For service, a vertical ram must be pinned before its lift motor comes off. A hand-operated plunger on the fixed saddle does this. The ram needs something for its pin to enter, along one side wall.

- Pin: 16 mm in diameter, hardened. Pulled back, its nose is 20 mm from the ram's wall; pushed in, 2 mm.
- The pin's line is 77 mm from the ram's axis. Over the stroke it sweeps from 581 to 1,581 mm above the ram's flange.
- Load on the pin: ram and robot, 730 kg.
- A ram whose drive has failed is hoisted to the next locking position. From anywhere in the lower 900 mm of the stroke, that may be 60 mm away at most.
- Neighbours on the same wall: a rack seat up to 40 mm from the axis; a pinion passes 22.5 mm off the wall.
- The piece is fixed to a welded ram and may end up 1 mm out of place.
- 60 a year.

A row of holes answers the brief: a flat bar of S235, sawn, drilled in a jig and welded to the ram's wall.

Twenty holes, 50 mm apart, run from 591 to 1,541 mm above the flange. The next one is therefore never more than 50 mm away in the lower 900 mm.

The holes are 20 mm for a 16 mm pin. The 2 mm all round takes up the 1 mm by which the bar may be off and makes the pin easy to find.

At 15 mm thick the bar leaves the pinion 7.5 mm. The pin enters it by 13 mm, and 7,160 N / (16 x 13) = 34 MPa is a light pressure for S235. Beside a hole 20 of its 40 mm width remain, with 24 MPa. At that width its edge is 17 mm from the rack seat, enough for the weld.

The bar is 1,050 mm long and ends 50 mm beyond the outer holes.

The part in CadQuery (millimetres):

```python
"""Lock bar. Its origin lies under the lowest hole."""

import cadquery as cq

LOCK_BAR, LOCK_HOLE, LOCK_PITCH, LOCK_HOLES = (40, 15), 20, 50, 20  # the holes' play takes up where the bar is welded on

w, t = LOCK_BAR
result = (
    cq.Workplane("XY")
    .moveTo(0, LOCK_PITCH * (LOCK_HOLES - 1) / 2)
    .rect(w, LOCK_PITCH * (LOCK_HOLES + 1))
    .extrude(t)
    .cut(
        cq.Workplane("XY")
        .pushPoints([(0, LOCK_PITCH * k) for k in range(LOCK_HOLES)])
        .circle(LOCK_HOLE / 2)
        .extrude(t)
    )
)
```
